Inside a robot's aluminium forearm, this shaft takes a motor's torque from a gear at the rear to a reducer at the front: 24 Nm rated, 60 Nm at peak, 1,700 rpm. Measured forward from the rear face of its 50 × 80 × 16 ball bearing, the gear's Ø49.97 bore covers −21 to 0 mm with another bearing 2 mm behind it, lip seals for Ø50 run at 17 to 25 and 1,075 to 1,083 mm, and the reducer's Ø50.04 keyed bore lies from 1,105 to 1,149 mm. Gear and reducer both have keyways 14 mm wide and 2.1 mm deep, for low keys 6 mm high. A second shaft of Ø35 turns inside it at another speed, the warm forearm grows 0.5 mm more than steel does, and 500 are needed a year.

Another shaft has to pass through, so this is a tube: Ø50 with a 6 mm wall, which leaves 1.5 mm all round the inner shaft. Drawn C45 is sawn to 1,162 mm, keyed and ground all along.

Strength is ample. At 60 Nm the plain tube sees about 4 MPa in shear and twists 0.12°. Whirling matters more at this length, but the first critical speed is near 6,000 rpm, well above 1,700.

Both keyways are 14 mm wide and only 4 mm deep, so 2 mm of wall remains under them. The rear one is 20 mm long, under a pressed-on gear. The front one is 32 mm long, because the shaft must slide in the reducer as the forearm grows.

The skin is induction-hardened from one seal to the other, so that the lips do not wear grooves. The keyed ends stay soft.

CAD program (CadQuery, mm):

```python
"""J4 shaft. z runs forward along it, and the rear face of its ball bearing is at z = -183."""

import cadquery as cq

FOREARM_END = 920
KEY_WIDTH = 14
KEY_SUNK = 4
KEY_50_LENGTH = 20
SLIDING_KEY_LENGTH = 32

J4_D = 50
SHAFT_CHAMFER = 0.3
FLOAT = 2  # room before a floating bearing: the lengths add up to 1.2 at worst, and the warm forearm draws the shafts on by 0.5
WHEEL_LENGTH = 33
BEARING_LENGTH = 10


def keyways(d, places):
    """Closed keyways on the +x side of a shaft along z; a place is a key's length and the z of its middle."""
    slots = cq.Workplane("YZ", origin=(d / 2 - KEY_SUNK, 0, 0))
    for length, z in places:
        slots = slots.pushPoints([(0, z)]).slot2D(length, KEY_WIDTH, 90)
    return slots.extrude(d / 2)


J4_WHEEL_X = -183
wall = 6
start = J4_WHEEL_X - (WHEEL_LENGTH - BEARING_LENGTH - FLOAT)
end = FOREARM_END + 38
keys = [(KEY_50_LENGTH, J4_WHEEL_X - KEY_50_LENGTH / 2), (SLIDING_KEY_LENGTH, FOREARM_END + 19)]

r = J4_D / 2
bore = r - wall
part = (
    cq.Workplane("XY", origin=(0, 0, start))
    .circle(r)
    .extrude(end - start)
    .edges("%CIRCLE")
    .chamfer(SHAFT_CHAMFER)
    .faces(">Z")
    .workplane(origin=(0, 0, end))
    .hole(2 * bore)
)

result = part.cut(keyways(J4_D, keys))
```
